- Holds a 150 W servo motor in a robot arm's casting and lets a fitter tighten its belt.
- Datum: the motor's axis and flange face.
- Motor: 40 mm square and 0.64 kg, with a 30 mm pilot 2.5 mm high. Four plain holes for M3 lie on a 45 mm circle, and their screws come from the motor's side.
- Casting: four M3 threads on a rectangle, 22 mm along the belt and 54 mm across it. The plate's pocket is 69 mm wide across the belt.
- Pulley: its rim, up to 46 mm across, turns from 3.5 mm above the flange face.
- The belt's centre distance needs at least 1 mm of adjustment each way.
- Working belt pull up to 57 N, motor torque up to 0.95 N m.
- Sealed space, some condensation. 30,000 a year.

The pulley decides the thickness: its rim starts 3.5 mm above the flange, so a 3 mm plate leaves 0.5 mm. In steel that is also enough for six turns of M3 thread, and the motor's screws need no nuts under the pulley.

A 30.2 mm hole centres the motor by its pilot. Four slots, 3.4 mm wide with 3 mm between their end centres, let plate and motor slide 1.5 mm each way along the belt.

The outline follows the holes: 43 mm along the belt and 64 mm across it, with rounded ears at the slots. The narrowest web, between a slot and the edge, is 3.3 mm, a little more than the sheet's thickness, so it pierces cleanly.

At 30,000 a year a pierce-and-blank die is the natural choice for a flat part. Four holes are tapped afterwards, and 8 µm of zinc keeps off rust.

CAD program (FreeCAD, mm):

```python
"""Small motor plate."""

import math
import FreeCAD as App
import Part
from FreeCAD import Vector

MOTOR_FACE, MOTOR_PILOT, MOTOR_PCD, MOTOR_M = 40, 30, 45, 3
PLATE_T, PLATE_M, PLATE_ALONG, PLATE_ACROSS = 3, 3, 22, 54
SLOT = 3
CLEAR = {2.5: 2.9, 3: 3.4, 4: 4.5, 5: 5.5, 6: 6.6, 10: 11, 12: 13.5}


def polar(r, angle, u=0, v=0):
    return u + r * math.cos(math.radians(angle)), v + r * math.sin(math.radians(angle))


def bolt_circle(d, count):
    """Points on a circle, evenly spaced, half a step off the axes."""
    return [polar(d / 2, (k + 0.5) * 360 / count) for k in range(count)]


def corners(w, h):
    return [(a * w / 2, b * h / 2) for a, b in ((1, 1), (-1, 1), (-1, -1), (1, -1))]


def outline(circles):
    """The face within a band drawn round the circles."""
    pairs = list(zip(circles, circles[1:] + circles[:1]))
    normals = [math.degrees(math.atan2(b[1] - a[1], b[0] - a[0]) - math.acos((a[2] - b[2]) / math.dist(a[:2], b[:2]))) for a, b in pairs]
    edges = []
    for k, (a, b) in enumerate(pairs):
        start, turn = normals[k - 1], (normals[k] - normals[k - 1]) % 360
        edges.append(Part.Arc(*(Vector(*polar(a[2], start + turn * f, *a[:2]), 0) for f in (0, 0.5, 1))).toShape())
        edges.append(Part.LineSegment(Vector(*polar(a[2], normals[k], *a[:2]), 0),
                                      Vector(*polar(b[2], normals[k], *b[:2]), 0)).toShape())
    return Part.Face(Part.Wire(edges))


def plate_outline():
    body_r, ear_r = MOTOR_FACE / 2 - MOTOR_PCD / math.sqrt(8) + PLATE_T / 2, PLATE_M + 2
    body_c, ear_c = bolt_circle(MOTOR_PCD, 4), corners(PLATE_ALONG + SLOT, PLATE_ACROSS)
    return [(*(ear_c if ear else body_c)[k], ear_r if ear else body_r) for k, ear in ((0, 0), (0, 1), (1, 1), (1, 0), (2, 0), (2, 1), (3, 1), (3, 0))]


bracket = outline(plate_outline()).extrude(Vector(0, 0, PLATE_T))

holes = [Part.makeCylinder(MOTOR_PILOT / 2 + 0.1, PLATE_T)]
for u, v in bolt_circle(MOTOR_PCD, 4):
    holes.append(Part.makeCylinder(MOTOR_M / 2, PLATE_T, Vector(u, v, 0)))
for u, v in corners(PLATE_ALONG, PLATE_ACROSS):  # the plate slides along the belt to tighten it
    r = CLEAR[PLATE_M] / 2
    slot = outline([(u - SLOT / 2, v, r), (u + SLOT / 2, v, r)])
    holes.append(slot.extrude(Vector(0, 0, PLATE_T)))

result = bracket.cut(holes)
Part.show(result)
```
